- Holds a bundle of four 4 mm air hoses off the side of a robot's hand, where it arrives in a free loop from the forearm.
- Datum: the tool flange's face and axis; x along the hand, y left, z up.
- Hand body: flat side at y = 30, with two M4 threads at x = 154, z = -4 and 14.
- The bundle is to be tied at x = 160, y = 81, z = 60.
- Neighbour: a suction cup 36 across on the hand's top, on the line x = 150, y = 0, which must stay free.
- Neighbour: the hand's end plate, from x = 176, with an ear out to y = 62 at z = 8 to 24. Under the ear hangs a peg 26 across, on the line x = 181, y = 52.
- Load: 50 N at the tie in any direction, if the loop snags.
- The hoses rub and swing with every move, so no edge may cut them.
- Steam and washing.
- 3000 a year.

From the flat side to the tie is a step up and a step out, which makes an angle with one bend. I use a strip 30 wide and 4 thick. One leg lies on the hand's side from z = -14 to 64. The other runs out to y = 76 at z = 60 to 64, and the hoses are tied against its end.

A plain outer leg would have nothing to hold the tie, which would slip off the end at the first pull outward. So the leg has two 5 mm holes at y = 70, x = 152 and 168. A 3.6 mm tie goes through one, round the hoses and back through the other. Across both holes the section modulus is 20 × 4² / 6 = 53 mm³, and a snag of 50 N acts 11 mm further out, so the stress there is only about 10 MPa.

The upright leg starts at y = 30, so the cup's edge at y = 18 keeps 12 mm. The strip ends at x = 175, 1 mm short of the end plate's ear, and its outer face at y = 34 keeps 5 mm from the peg.

A snag of 50 N acts 46 mm above and 49 mm out from the upper screw, so in the worst direction its lever is 67 mm. Across the 4.5 mm hole the section modulus is 25.5 × 4² / 6 = 68 mm³, so the stress is about 50 MPa. That is low for 5052-H32, which also bends well on a 4 mm inside radius.

The blank is laser cut, holes included, and bent once. The cut edges are left square by the laser. The hoses bend over the two across the end, where a mere deburr would still chafe them, so these are rounded to 1 mm. The others, round the holes too, are broken by 0.3 mm. Both are done before anodising, which gives a clean, hard surface for the hoses to rub on. The model shows the two rounded edges, and has the broken ones as a note.

The model, in CadQuery:

```python
"""Hose guard."""

import cadquery as cq

CLEAR = {3: 3.4, 4: 4.5, 5: 5.5, 6: 6.6, 10: 11}
HAND = 60
SHEET = 4
BEND_R = 4

GUARD_X, GUARD_W, GUARD_FOOT, GUARD_REACH, GUARD_LIP = 145, 30, -14, 60, 42
GUARD_SCREWS = [(GUARD_X + GUARD_W / 2 - 6, z) for z in (-4, 14)]
TIE_HOLE_D = 5  # for a 3.6 mm tie
TIE_HOLES = [(GUARD_X + GUARD_W / 2 + x, HAND / 2 + SHEET + GUARD_LIP - 6) for x in (-8, 8)]  # one each side of the hoses
END_R = 1  # on the two edges that the hoses bend over; the other cut edges are broken by 0.3


def bent_strip(corner, ends, start, width):
    """A strip across Y and Z, bent square at the inside corner (y, z); ends gives how far its legs run along Y and Z."""
    (y, z), (lip, leg) = corner, ends
    outer_r = BEND_R + SHEET
    return (
        cq.Workplane("YZ", origin=(start, 0, 0))
        .moveTo(y, z + leg)
        .lineTo(y, z - BEND_R)
        .tangentArcPoint((BEND_R, BEND_R))
        .lineTo(y + lip, z)
        .lineTo(y + lip, z + SHEET)
        .lineTo(y + BEND_R, z + SHEET)
        .tangentArcPoint((-outer_r, -outer_r))
        .lineTo(y - SHEET, z + leg)
        .close()
        .extrude(width)
    )


guard = bent_strip((HAND / 2 + SHEET, GUARD_REACH), (GUARD_LIP, GUARD_FOOT - GUARD_REACH), GUARD_X, GUARD_W)

screw_holes = (
    cq.Workplane("XZ", origin=(0, HAND / 2, 0))
    .pushPoints(GUARD_SCREWS)
    .circle(CLEAR[4] / 2)
    .extrude(-SHEET)
)
tie_holes = (
    cq.Workplane("XY", origin=(0, 0, GUARD_REACH))
    .pushPoints(TIE_HOLES)
    .circle(TIE_HOLE_D / 2)
    .extrude(SHEET)
)

guard = guard.cut(screw_holes).cut(tie_holes)
guard = guard.faces(">Y").edges("|X").fillet(END_R)

result = guard
```
